- Two of these hold a rover's battery in an open sheet-metal bay.
- Battery: 47 mm wide, 24 mm high, 135 mm long, 420 g, with half-round long sides. It lies lengthwise across both saddles, and must lift out by hand.
- Bay: 62 mm wide inside, floor 2 mm thick, walls 38 mm above the floor. The floor has 4 mm holes at 10 mm pitch, counted from its centre line; screws can only come from below.
- The saddles' middles lie 40 mm to each side of the bay's middle.
- A strap, 12 x 1.2 mm, goes round battery and saddle at each, and must stay inside the bay.
- No screw point may touch the battery.
- Jolts of about 5 g, or 21 N in all. 20 a year.

What matters is the distance from battery to screw points. A 9.5 mm tapping screw through the 2 mm floor ends 7.5 mm up. I lay the battery 7 mm above the floor and put the screws at x = ±20, where its round side has already lifted away. That leaves about 2 mm.

The saddle is as wide as the battery, 47 mm, and 28 mm long. Its bed follows the round sides up to 13.5 mm, so the battery can't slide sideways yet lifts straight out. The battery's top is then at 31 mm, below the bay's walls.

A tunnel under the saddle, 13 mm wide and 1.6 mm high, lets the strap through inside the bay. The two screws stand 10 mm to either side of the middle, at opposite corners, clear of the tunnel.

At 21 N the load is slight. Printed PA12 gives the curved bed and the tunnel in one step, and won't chafe the battery's sleeve as a metal edge could.

The model, in FreeCAD:

```python
"""Pack saddle."""

import FreeCAD as App
import Part
from FreeCAD import Vector

PILOT_29 = 2.3
PACK = (47, 135, 24)  # the battery's width, length and height
BED_L = 28
BED_FLOOR = 7
BED_H = 13.5
BED_SCREWS = [(-20, -10), (20, 10)]
BAND_W = 12
BAND_TUNNEL = 1.6


def block(x, y, z):
    """A box between three pairs of limits."""
    return Part.makeBox(x[1] - x[0], y[1] - y[0], z[1] - z[0], Vector(x[0], y[0], z[0]))


def rod(d, start, end):
    """A cylinder, or a hole, from one point to another."""
    way = Vector(*end) - Vector(*start)
    return Part.makeCylinder(d / 2, way.Length, Vector(*start), way)


def slot(length, height, y, z):
    """A round-ended slot along X, between two limits in Y, with its low side at z."""
    r = height / 2
    c = length / 2 - r
    low_left = Vector(-c, y[0], z)
    low_right = Vector(c, y[0], z)
    top_right = Vector(c, y[0], z + height)
    top_left = Vector(-c, y[0], z + height)
    wire = Part.Wire([
        Part.LineSegment(low_left, low_right).toShape(),
        Part.Arc(low_right, Vector(c + r, y[0], z + r), top_right).toShape(),
        Part.LineSegment(top_right, top_left).toShape(),
        Part.Arc(top_left, Vector(-c - r, y[0], z + r), low_left).toShape(),
    ])
    return Part.Face(wire).extrude(Vector(0, y[1] - y[0], 0))


width, _, high = PACK
saddle = block((-width / 2, width / 2), (-BED_L / 2, BED_L / 2), (0, BED_H))
saddle = saddle.cut(slot(width, high, (-BED_L / 2 - 1, BED_L / 2 + 1), BED_FLOOR))
saddle = saddle.cut(block((-width, width), (-BAND_W / 2 - 0.5, BAND_W / 2 + 0.5), (0, BAND_TUNNEL)))
for x, y in BED_SCREWS:
    saddle = saddle.cut(rod(PILOT_29, (x, y, 0), (x, y, BED_H)))

result = saddle.removeSplitter()
Part.show(result)
```
